This housing carries a robot joint's motor and gears; 1,200 a year, indoors. Its front face (datum) bolts to a link by eight M3 on a 68 mm circle, and 76 mm is the largest diameter. A 58 mm ring gear enters 1 mm and a 60 mm sleeve 0.9 mm, held by six M2.5 and two 2 mm pins on a 54 mm circle. Behind the datum lie a 50 mm bearing to 5.5 mm; a 32 mm stack of two bearings and a ring gear, 7.5 to 23.5 mm, keyed by a half-sunk 2 mm pin; a keyed motor core of 38 mm bore, 11 to 20.8 mm, shedding about 8 W; and a 67 mm rotor round it, 0.35 mm from the core, 10.5 to 25.5 mm. A flange with a 67.46 mm spigot closes the rear at 27.5 mm with six M2 on a 72 mm circle. Leads, one with an 8 × 2.8 mm plug, pass outside the rotor at top and bottom. Peak torque is 45.4 N m.

Everything here shares one axis, so I turn the housing from 6061 in one piece and mill the rest from both ends. The aluminium also leads the core's heat to the link.

A central hub does two jobs: its 32.03 mm bore takes the bearing and gear stack with retaining compound, and its 37.96 mm outside takes the core. About 3 mm of wall remains between them. A 41 mm step stops the core at 11 mm.

The rotor room is bored to 67.5 mm. That leaves 0.25 mm round the rotor, less than its 0.35 mm air gap, so the bore guides the magnets in clear of the core.

Two grooves, 9 mm wide and reaching 36.6 mm from the axis, carry the leads, with wider seats for strips that close them toward the rotor. A slot 3.6 mm high lets the plug through the front. Between the flange screws the wall is thinned to 1.7 mm to save mass. The front is 8.5 mm thick, enough for 6 mm of M3 thread.

The model, in build123d:

```python
"""Motor shell."""

import math
from build123d import *

EDGE = 0.3  # edge break and lead-in
SLIP = 0.04  # play of spigots and glued seats, off the shaft
BOND, SEAT_PLAY = 0.03, 0.01  # play of a seat that takes retaining compound, and of a clamped bearing ring (H6)
RELIEF = 0.1  # a second shoulder stands this far back, so that the screws clamp the first
PITCH = {1.6: 0.35, 2: 0.4, 2.5: 0.45, 3: 0.5}
CORE = {1.6: 1.25, 2: 1.6, 2.5: 2.05, 3: 2.5}  # tap drills
SMALL_CORNER = 1.1
DEEP_CORNER = 3.1
MAIN_BORE, MAIN_D, MAIN_W = MAIN_BEARING = (40, 50, 6)  # 6708
CARRIER_BORE, CARRIER_D, CARRIER_W = CARRIER_BEARING = (25, 32, 4)  # 6705
MAIN_SHOULDER = 47  # a housing shoulder this wide meets the outer ring only
RING1_L = 8
RING_KEYWAY_D = 2.1
RING_KEYWAY_L = 5.2
RING_KEY_ANGLE = 330
RING2_L = 11
RING2_FRONT_SEAT = 1.2
RING2_REAR_SEAT = 1.5
MAIN_SHIM = 0.2
RING_SCREW = 2.5
RING_SCREW_R = 27
RING_SCREWS = 6
RING_DOWEL = 2
RING_DOWEL_ANGLES = (30, 210)
POST2_L = RING2_L - RING2_FRONT_SEAT - RING2_REAR_SEAT + MAIN_SHIM
NOSE_D = 60
SHELL_D, SHELL_L, SHELL_WALL, SHELL_RECESS = 76, 27.5, 8.5, 1
SHELL_BORE = 67.5  # closer round the rotor than the air gap is wide, so it guides the magnets in clear of the teeth
HUB_LIP_D, HUB_LIP_FROM, HUB_LIP_TO, HUB_STEP_D = 30, 6.5, 7.5, 41
HUB_END = HUB_LIP_TO + 2 * CARRIER_W + RING1_L
MOUNT_SCREW, MOUNT_R, MOUNTS, MOUNT_THREAD = 3, 34, 8, 6  # the face that bolts to the fixed link
WAY_W, WAY_FROM, WAY_TO, WAY_FLOOR = 9, 26.5, 36.6, 3  # cable ways at top and bottom
WAY_SLOT_H, WAY_SLOT_Y = 3.6, 31  # passes the encoder's plug
GUARD_Y = 34.7
GUARD_SEAT_W = 22
STATOR_KEY_W, STATOR_KEY_H = 3, 0.8
BAY_D, BAY_W, BAY_ARC, BAY_ANGLES = 72.6, 10, 34, (30, 150, 210, 330)  # the wall is thinned between the flange screws
STATOR_BORE = 38
COIL_END = 2
FLANGE_SCREW = 2
FLANGE_SCREW_R = 36
FLANGE_SCREWS = 6
FLANGE_THREAD = 5.5
AT_RING2 = SHELL_RECESS - RING2_L
AT_PLANETS2 = AT_RING2 + RING2_FRONT_SEAT - MAIN_SHIM
AT_CARRIER2 = AT_PLANETS2 + POST2_L
AT_RING1 = HUB_LIP_TO + CARRIER_W
AT_KEYWAY = AT_RING1 + RING1_L - RING_KEYWAY_L
AT_STATOR = SHELL_WALL + COIL_END + 0.5
HUB_SEAT = CARRIER_D + BOND
MAIN_SEAT, MAIN_SEAT_END = MAIN_D + SEAT_PLAY, AT_CARRIER2 + MAIN_W + RELIEF
SHELL_PROFILE = (
    [(SHELL_D, 0, 0.5), (SHELL_D, SHELL_L, EDGE)],
    [(NOSE_D, 0, EDGE), (NOSE_D, SHELL_RECESS), (MAIN_SEAT, SHELL_RECESS, 0.2), (MAIN_SEAT, MAIN_SEAT_END), (MAIN_SHOULDER, MAIN_SEAT_END),
     (MAIN_SHOULDER, HUB_LIP_FROM), (HUB_LIP_D, HUB_LIP_FROM), (HUB_LIP_D, HUB_LIP_TO), (HUB_SEAT, HUB_LIP_TO), (HUB_SEAT, HUB_END, 0.5),
     (SHELL_BORE, HUB_END), (SHELL_BORE, SHELL_L, EDGE)])
RING1_D = CARRIER_D


def polar(radius, angle):
    return radius * math.cos(math.radians(angle)), radius * math.sin(math.radians(angle))


def at_angles(radius, angles):
    return [polar(radius, a) for a in angles]


def bolt_circle(radius, count, start=0):
    return at_angles(radius, [start + 360 * k / count for k in range(count)])


MOUNT_HOLES = bolt_circle(MOUNT_R, MOUNTS, 180 / MOUNTS)
RING_HOLES, RING_DOWELS = bolt_circle(RING_SCREW_R, RING_SCREWS), at_angles(RING_SCREW_R, RING_DOWEL_ANGLES)
FLANGE_HOLES = bolt_circle(FLANGE_SCREW_R, FLANGE_SCREWS)
RING_KEY_AT = polar(RING1_D / 2, RING_KEY_ANGLE)


def chamfered(profile):
    """A profile's outside and inside as (radius, z) points, with the chamfers cut."""
    outside, inside = profile
    loop = [(Vector(c[0] / 2, c[1]), c[2] if len(c) > 2 else 0) for c in outside + inside[::-1]]
    corners = []
    for k, (corner, size) in enumerate(loop):
        neighbours = (loop[k - 1][0], loop[(k + 1) % len(loop)][0])
        points = [corner + (n - corner).normalized() * size for n in neighbours] if size else [corner]
        corners.append([(p.X, p.Y) for p in points])
    return sum(corners[:len(outside)], []), sum(corners[len(outside):], [])[::-1]


def half_section(profile):
    outside, inside = chamfered(profile)
    with BuildSketch(Plane.XZ) as section:
        Polygon(*outside, *inside[::-1], align=None)
    return section.sketch


def annulus(bore, diameter, z=0):
    with BuildSketch(Plane.XY.offset(z)) as ring:
        Circle(diameter / 2)
        Circle(bore / 2, mode=Mode.SUBTRACT)
    return ring.sketch


def drill_point(diameter):
    return diameter / 2 / math.tan(math.radians(59))


def stepped_holes(spots, z, way, diameter, depth, core, core_depth, pointed=True):
    """Tapped or reamed holes from the face at z, running along way (1 or -1), with the drilled core beyond them."""
    tip = core_depth + (drill_point(core) if pointed else 0)
    with BuildPart() as hole:
        with BuildSketch(Plane.XZ):
            steps = [(0, 0), (diameter / 2, 0), (diameter / 2, depth), (core / 2, depth), (core / 2, core_depth), (0, tip)]
            Polygon(*[(r, z + way * d) for r, d in steps], align=None)
        revolve(axis=Axis.Z)
    return [Pos(x, y) * hole.part for x, y in spots]


def tap_drill_depth(size, thread):
    return round(thread + 2 * PITCH[size], 1)


def tapped(spots, z, way, size, thread):
    return stepped_holes(spots, z, way, size, thread, CORE[size], tap_drill_depth(size, thread))


def discs(spots, diameter, z=0):
    with BuildSketch(Plane.XY.offset(z)) as holes:
        with Locations(*spots):
            Circle(diameter / 2)
    return holes.sketch


def arc_slots(radius, width, arc, angles, z=0):
    with BuildSketch(Plane.XY.offset(z)) as slots:
        for angle in angles:
            SlotArc(Edge.make_three_point_arc(*at_angles(radius, (angle - arc / 2, angle, angle + arc / 2))), width)
    return slots.sketch


def top_and_bottom(width, low, high, corner, z=0):
    with BuildSketch(Plane.XY.offset(z)) as pockets:
        with PolarLocations((low + high) / 2, 2, 90):
            RectangleRounded(high - low, width, corner)
    return pockets.sketch


def cable_ways(inner, z=0):
    return top_and_bottom(WAY_W, inner, WAY_TO, DEEP_CORNER, z)


def guard_seats(z=0):
    return top_and_bottom(GUARD_SEAT_W, WAY_FROM, GUARD_Y, DEEP_CORNER, z)


def ring_keyway(z=0):
    return discs([RING_KEY_AT], RING_KEYWAY_D, z)


def stator_keyway(z=0):
    with BuildSketch(Plane.XY.offset(z)) as groove:
        with Locations((STATOR_BORE / 2 - STATOR_KEY_H + STATOR_KEY_W / 2, 0)):
            Circle(STATOR_KEY_W / 2)
    return groove.sketch


def upright_pocket(width, low, high, corner, z=0):
    with BuildSketch(Plane.XY.offset(z)) as pocket:
        with Locations((0, (low + high) / 2)):
            RectangleRounded(width, high - low, corner)
    return pocket.sketch


def plug_slot():
    return upright_pocket(WAY_W, WAY_SLOT_Y - WAY_SLOT_H / 2, WAY_SLOT_Y + WAY_SLOT_H / 2, SMALL_CORNER)


def wall_bays(z=0):
    return arc_slots((BAY_D - BAY_W) / 2, BAY_W, BAY_ARC, BAY_ANGLES, z)


with BuildPart() as shell:
    revolve(half_section(SHELL_PROFILE), Axis.Z)
    extrude(annulus(STATOR_BORE - SLIP, SHELL_BORE, AT_STATOR), HUB_END - AT_STATOR, mode=Mode.SUBTRACT)  # motor room round the stator's hub
    extrude(annulus(HUB_STEP_D, SHELL_BORE, SHELL_WALL), AT_STATOR - SHELL_WALL, mode=Mode.SUBTRACT)
    hub_end = shell.edges().filter_by(GeomType.CIRCLE).filter_by_position(Axis.Z, HUB_END - 0.01, HUB_END + 0.01)
    chamfer([e for e in hub_end if abs(2 * e.radius - STATOR_BORE) < 0.1], EDGE)
    extrude(wall_bays(SHELL_WALL), SHELL_L, mode=Mode.SUBTRACT)
    extrude(stator_keyway(AT_STATOR), HUB_END - AT_STATOR, mode=Mode.SUBTRACT)
    extrude(ring_keyway(AT_KEYWAY), HUB_END - AT_KEYWAY, mode=Mode.SUBTRACT)
    extrude(guard_seats(SHELL_WALL), SHELL_L, mode=Mode.SUBTRACT)
    extrude(cable_ways(WAY_FROM, WAY_FLOOR), SHELL_L, mode=Mode.SUBTRACT)
    extrude(plug_slot(), WAY_FLOOR, mode=Mode.SUBTRACT)
    extrude(discs(RING_HOLES, RING_SCREW), SHELL_WALL, mode=Mode.SUBTRACT)
    extrude(discs(RING_DOWELS, RING_DOWEL), SHELL_WALL, mode=Mode.SUBTRACT)
    add(tapped(MOUNT_HOLES, 0, 1, MOUNT_SCREW, MOUNT_THREAD), mode=Mode.SUBTRACT)
    add(tapped(FLANGE_HOLES, SHELL_L, -1, FLANGE_SCREW, FLANGE_THREAD), mode=Mode.SUBTRACT)

result = shell.part
```
